Each arm of a folding spray drone swings on an upright pin held in two frame plates. Design that pin.

Heights from the underside of the lower plate, in mm: lower plate 0 to 2.5, upper plate 54.5 to 57, both with reamed 16 mm holes. The arm turns on two plain bushes of 16 mm bore, from 2.6 to 14.6 and from 42.4 to 54.4.

The worst arm brings 179 N m of bending, from 210 N of lift at 851 mm. It is folded by hand a few times a day. The pin goes in from below once the arm is between the plates, and must come out again for service. Above the plates 15 mm are free, and below them there is ample room. Mass counts, as on anything that flies. Chemicals and rinse water reach it. We need 1,600 a year.

The plates' mid-planes lie 54.5 mm apart, so each holds the pin with 179 / 0.0545 = 3.3 kN. The bushes' middles sit 7.35 mm inside those planes, which bends the pin with 24 N m.

A 16 mm pin can be hollow and still carry that. With a 12 mm bore its section modulus is 275 mm3, so the stress is 88 MPa. The bore runs up 46 mm from the head and stops short of the top, where an M6 thread needs the metal. Stainless 303 suits both the lathe and the wet.

The outside is 15.97 mm, a close running fit. A 22 mm head, 2.5 mm high, bears under the lower plate, and the pin ends flush with the upper one. A screw with a large washer closes it there. Two flats, 19 mm apart, let a spanner hold the head while that screw is driven.

The part in build123d (millimetres):

```python
"""Hinge pin. Pushed up through both plates; a spanner holds its head while the screw on top is driven"""

from collections import namedtuple
from functools import cache
from build123d import *

UP = (0, 0, 1)
DOWN = (0, 0, -1)
PITCH = {3: 0.5, 4: 0.7, 5: 0.8, 6: 1, 8: 1.25}  # ISO metric coarse
CHAMFER = 0.5  # lead-in of bores and shafts
GAP = 52
PLATE = 2.5
PIN_D = 16
PIN_PLAY = 0.03
PIN_HEAD = (22, 2.5, 19)
PIN_BORE = (12, 46)


def facing(at, along):
    """The place of something that goes in at a point, its -Z along a direction."""
    return Location(Plane(origin=at, z_dir=-Vector(along)))


Bore = namedtuple("Bore", "at along d depth tap ream length pitch flat", defaults=(0, 0, 0, 0, False))


def drilled(d, at, along, depth):
    return Bore(at, along, d, depth)


def tapped(size, at, along, length, pitch=0):
    pitch = pitch or PITCH[size]
    return Bore(at, along, round(size - pitch, 1), length + 3 * pitch, tap=size, length=length, pitch=pitch)


@cache
def hole_shape(d, depth, size, length, flat):
    """What drill, tap and reamer take away together, from z = 0 downward."""
    top = [(size / 2, 0.02), (size / 2, -length), (d / 2, -length)] if length else [(d / 2, 0.02)]
    return Solid.revolve(Face(Wire.make_polygon([(r, 0, z) for r, z in [(0, 0.02), *top, (d / 2, -depth), (0, -depth - 0.3 * d * (not flat))]])), 360, Axis.Z)


def drill(holes):
    """Cuts a table of holes from the part that is being built."""
    tools = [facing(hole.at, hole.along) * hole_shape(hole.d, hole.depth, hole.tap or hole.ream, hole.length, hole.flat) for hole in holes]
    if tools:
        add(tools, mode=Mode.SUBTRACT)


def turned(outline):
    """The half section (radius, height) of a round piece, for revolve."""
    with BuildSketch(Plane.XZ) as section:
        Polygon(*outline, align=None)
    return section.sketch


PIN_L, PIN_R = GAP + 2 * PLATE, (PIN_D - PIN_PLAY) / 2
PIN_OUTSIDE = [(PIN_R - CHAMFER, PIN_L), (PIN_R, PIN_L - CHAMFER), (PIN_R, 0), (PIN_HEAD[0] / 2, 0), (PIN_HEAD[0] / 2, -PIN_HEAD[1])]
PIN_ENDS = [drilled(PIN_BORE[0], (0, 0, -PIN_HEAD[1]), UP, PIN_BORE[1]), tapped(6, (0, 0, PIN_L), DOWN, 14)]

with BuildPart() as pin:
    revolve(turned([(0, PIN_L), *PIN_OUTSIDE, (0, -PIN_HEAD[1])]), Axis.Z)
    Box(2 * PIN_HEAD[0], PIN_HEAD[2], 3 * PIN_L, mode=Mode.INTERSECT)
    drill(PIN_ENDS)

result = pin.part
```
